Inside the right arm of a moving doll, this piece turns a rod's up-and-down motion into a swing of the hand through 31 degrees. The datum is the shoulder axis at the chest's centre line. Along that axis runs an open groove in the chest's front, 2 mm wide and deep and 14 mm long to each side. It widens to 5 mm over a 13 mm length centred 3 mm to the right. Once the piece is in, two staples 0.75 mm wide are driven across the groove, 10.2 mm to the right and 4.2 mm to the left.

With the arm low, the rod's eye (1.7 mm bore, 1.5 mm thick, with a 0.3 mm washer on each side) is 3 mm right, 12.8 mm forward and 7.8 mm below. The hand's cuff is then 21.5 mm right, 39 mm forward and 49.5 mm below, with the forearm pointing 28 degrees down. The forearm has a 1.6 mm groove 2.5 mm off its axis, 13 degrees above outboard, and a cross slot 7 mm behind the cuff. The hand must not twist. A finger presses with 2 N, 79 mm from the shoulder. Yearly need: 200.

Because the groove is open, lever, shaft and arm can be a single bent wire laid in from the front, with no joint to work loose. The two staples then keep the shaft in its groove, and the lever's bends, which begin beneath them, keep it from sliding out endwise. The eye's 1.7 mm bore calls for 1.5 mm wire.

The shaft is interrupted by a U-shaped lever reaching 15 mm to the rod. The U is 9 mm wide, and its 3 mm bends leave 3 mm of straight pin. Eye and two washers take 2.1 mm, so there is some play.

Outboard of the chest the wire turns down to an elbow 36 mm behind the cuff, then runs along the forearm's groove. Its end hooks 5.5 mm across through the slot, and this stops the hand from twisting where glue alone might let go.

The finger's 2 N gives 2 × 79 = 158 N mm, or 158 / 0.331 = 477 MPa. Mild steel would stay bent, so the wire is spring steel.

The part in build123d (millimetres):

```python
"""Right arm wire."""

from math import acos, atan2, cos, hypot, radians, sin
from build123d import *

SIDES = RIGHT, LEFT = -1, 1
WHEEL_D = 30
AXLE_Z = WHEEL_D / 2
REAR_Y = 37
THROW = 4
CRANK_ANGLE = 15  # ahead of bottom dead centre; the axles' friction holds it there
WASHER_T = 0.5
DOLL_X, DOLL_Y = -5.5, 8
CHEST_W = 28
CHEST_T = 10
WIRE_D, WIRE_BEND = 1.5, 3  # arms and body frame
SHOULDER_Z, ARM_X = 227, 21.5
GROOVE = 2  # the right shaft turns in a groove across the chest, the left one in a groove across the back
SHOULDER_Y = (CHEST_T - GROOVE) / 2
LEVER, LEVER_W, LEVER_X = 15, 9, 3
ROD_D, ROD_L = 1.5, 213
EYE_FLOAT = 0.15
ROD_X = (WASHER_T + ROD_D) / 2 + EYE_FLOAT
WRIST = {RIGHT: (-35, 177.5), LEFT: (-45, 219)}  # y, z
FOREARM_RISE = {RIGHT: -28, LEFT: 10}
ELBOW = {RIGHT: 36, LEFT: 48}  # behind the wrist
HAND_ROLL = {RIGHT: 13, LEFT: 0}
HOOK_AT, HOOK_OFF, HOOK_L = 7, 2.5, 5.5  # the wire lies in a groove along the forearm, and hooks through a mortise behind the cuff


def bent(points, radius):
    """A wire's centre line through corner points."""
    with BuildLine() as line:
        FilletPolyline(*points, radius=radius)
    return line.wire()


def shoulder(side):
    return Vector(DOLL_X, DOLL_Y + side * SHOULDER_Y, SHOULDER_Z)


def crank_pin(side, turn=0):
    """After the wheels have rolled forward by turn degrees."""
    angle = radians(CRANK_ANGLE - turn)
    return Vector(side * ROD_X, REAR_Y - THROW * sin(angle), AXLE_Z - THROW * cos(angle))


def lever_pin(side, turn=0):
    """Where rod and lever meet. The right lever points forward and the left one back, so one arm rises as the other falls."""
    hub = shoulder(side) + Vector(side * LEVER_X, 0, 0)
    to_crank = crank_pin(side, turn) - hub
    span = hypot(to_crank.Y, to_crank.Z)
    angle = atan2(to_crank.Z, to_crank.Y) + side * acos((span ** 2 + LEVER ** 2 - ROD_L ** 2 + to_crank.X ** 2) / (2 * span * LEVER))
    return hub + Vector(0, cos(angle), sin(angle)) * LEVER


def wrist(side):
    """At the cuff: X along the forearm to the fingers, Y up, Z toward -X."""
    rise = radians(FOREARM_RISE[side])
    return Plane((DOLL_X + side * ARM_X, *WRIST[side]), x_dir=(0, -cos(rise), sin(rise)), z_dir=(-1, 0, 0)).location


def hand_place(side):
    return wrist(side) * Rot(-HAND_ROLL[side], 0, 0)


def arm_path(side):
    """Shaft with its lever loop, upper arm, forearm and the hook that keeps the hand from turning, about the shoulder's axis."""
    tip = lever_pin(side) - shoulder(side)
    inner, outer = side * (LEVER_X - LEVER_W / 2), side * (LEVER_X + LEVER_W / 2)
    arm = [(hand_place(side) * Pos(-u, 0, -side * off)).position - shoulder(side)
           for u, off in ((ELBOW[side], HOOK_OFF), (HOOK_AT, HOOK_OFF), (HOOK_AT, HOOK_OFF - HOOK_L))]
    return bent([(-side * CHEST_W / 3, 0, 0), (inner, 0, 0), (inner, tip.Y, tip.Z), (outer, tip.Y, tip.Z), (outer, 0, 0), (arm[0].X, 0, 0), *arm], WIRE_BEND)


path = arm_path(RIGHT)
d = WIRE_D

with BuildPart() as part:
    with BuildSketch(Plane(path @ 0, z_dir=path % 0)):
        Circle(d / 2)
    sweep(path=path)

result = part.part
```
